A small indoor rover steers each wheel with a standard servo, hung output-down inside a channel. This part holds the servo on two side plates. Datum: the output axis, with y along the channel.

- Servo body 20 x 40 mm, centred at y = 10; ear holes 10 x 48 mm about that centre. The ears lie against the part's underside and the body passes up through it. A lead block 3.8 mm wide reaches y = -14 and must pass too.
- Each side plate offers a level ledge from x = 10.7 to 16.6 and out to y = 16.9 either way, with an M3 thread at x = 13.65, y = 0.
- Horns rise from the ledges beyond x = 13.5, between y = 9.9 and 16.9 either way, with a 1.6 mm root radius toward y = 0.
- Channel: 33.5 mm wide inside, free from y = -29 to 38.
- Loads: 1.3 N m about the axis; 200 N sideways, 13.5 mm below the part's underside.
- 12 a year.

The job is a flat frame round a servo, so I laser-cut it from 3 mm 6061 and then drill and tap it. Three millimetres gives the M3 ear screws six turns of thread, so no nuts are needed inside the channel.

The window is 20.6 x 40.6 mm, 0.3 mm clear all round, with a notch 4.4 mm wide for the lead block. Beside it the frame is 26.6 mm wide, which leaves 3 mm rails and 0.2 mm to the horns. Between the horns it widens to 33.3 mm to reach the ledge screws. That wide part ends at y = ±8.1, just short of the horns' root radius.

The side load tilts the plate by 200 N x 13.5 mm = 2.7 N m. Over screws 27.3 mm apart that is about 100 N each. Along the channel the rails rest on the ledges beside the horns too, so it pries over 16.9 mm, about 80 N each. Both are light for M3.

The part in OpenSCAD (millimetres):

```openscad
// Servo plate.

$fn = 96;
eps = 0.01;

CLEAR_M3 = 3.4;
CHANNEL = 38.1;
CHANNEL_WALL = 2.3;
INSIDE = CHANNEL / 2 - CHANNEL_WALL - 0.1;  // half the width of what slides into a channel
SERVO_W = 20;
SERVO_L = 40;
SERVO_MID = 10;
SERVO_HOLES = [10, 48];
SERVO_LEAD_Y = -13;
SERVO_PLATE_T = 3;
SERVO_TAP = 3;
CAGE_T = 6;
CAGE_HORN_T = 3.15;
CAGE_X = INSIDE - CAGE_T / 2;
CAGE_FILLET = 1.6;
CAGE_HORN = [9.9, 16.9, 22];  // inner edge, outer edge and top of the horns that reach into the channel

module rounded_rectangle(w, l, r) {
    offset(r = r)
        square([w - 2 * r, l - 2 * r], center = true);
}

module hole(d, depth) {
    translate([0, 0, -eps])
        cylinder(d = d, h = depth + 2 * eps);
}

module servo_window() {
    translate([0, SERVO_MID])
        rounded_rectangle(SERVO_W + 0.6, SERVO_L + 0.6, 1);
    translate([0, SERVO_LEAD_Y + 1])
        rounded_rectangle(4.4, 5, 1);  // passes the lead's grommet
}

module servo_plate_outline() {
    difference() {
        union() {
            translate([0, SERVO_MID])
                rounded_rectangle(2 * (INSIDE - CAGE_HORN_T - 0.2), SERVO_HOLES[1] + 8, 2);
            rounded_rectangle(2 * INSIDE, 2 * (CAGE_HORN[0] - CAGE_FILLET - 0.2), 1);
        }
        servo_window();
    }
}

module servo_plate_holes() {
    for (i = [-1, 1], j = [-1, 1])
        translate([i * SERVO_HOLES[0] / 2, SERVO_MID + j * SERVO_HOLES[1] / 2, 0])
            hole(SERVO_TAP, SERVO_PLATE_T);
    for (i = [-1, 1])
        translate([i * CAGE_X, 0, 0])
            hole(CLEAR_M3, SERVO_PLATE_T);
}

difference() {
    linear_extrude(height = SERVO_PLATE_T)
        servo_plate_outline();
    servo_plate_holes();
}
```
